- What it does: ends the swing of a bar bender's lever at a chosen hole, so that an angle can be repeated.
- Sits in: any of a row of 11 mm laser-cut holes in an 8 mm plate. An 80 µm paint coat narrows them to about 10.84 mm. Below the plate is open space.
- Stops: the straight edge of an 8 mm thick steel leg that slides on the plate or up to 2 mm above it.
- Must stay under: the bar being bent, which passes 8 mm above the plate.
- Force: 450 N m on the lever, met 86 mm from its hinge.
- Moved by hand many times a day. 2,000 a year.

450 N m at 86 mm is 5.2 kN sideways. A 10.6 mm shank has 88 mm² of section, so shear is 59 MPa, and free-cutting 11SMnPb30 is enough. The pin is turned, parted off and blackened.

10.6 mm still enters a painted hole, with 0.24 mm to spare. Even in a bare 11 mm hole the pin tips no more than 0.4/8, or 2.9°. The shank is 12 mm long, so its chamfered end lies below the plate and the full 8 mm guides it.

The head is 7 mm high: the bar clears it by 1 mm, and a leg riding 2 mm up still meets 5 mm of it, less the chamfer. At 16 mm across it rests on the plate round the hole and gives the fingers something to lift.

The part in CadQuery (millimetres):

```python
"""Stop pin."""

import cadquery as cq

EDGE = 0.5  # broken edges
STOP_PIN_D = 10.6
STOP_PIN_L = 12
STOP_HEAD_D, STOP_HEAD_H = 16, 7
head_d = STOP_HEAD_D
head_h = STOP_HEAD_H
shank_d = STOP_PIN_D
shank_l = STOP_PIN_L

head = cq.Workplane("XY").circle(head_d / 2).extrude(head_h)
shank = cq.Workplane("XY").circle(shank_d / 2).extrude(-shank_l)

result = head.union(shank).faces("<Z or >Z").edges().chamfer(EDGE)
```
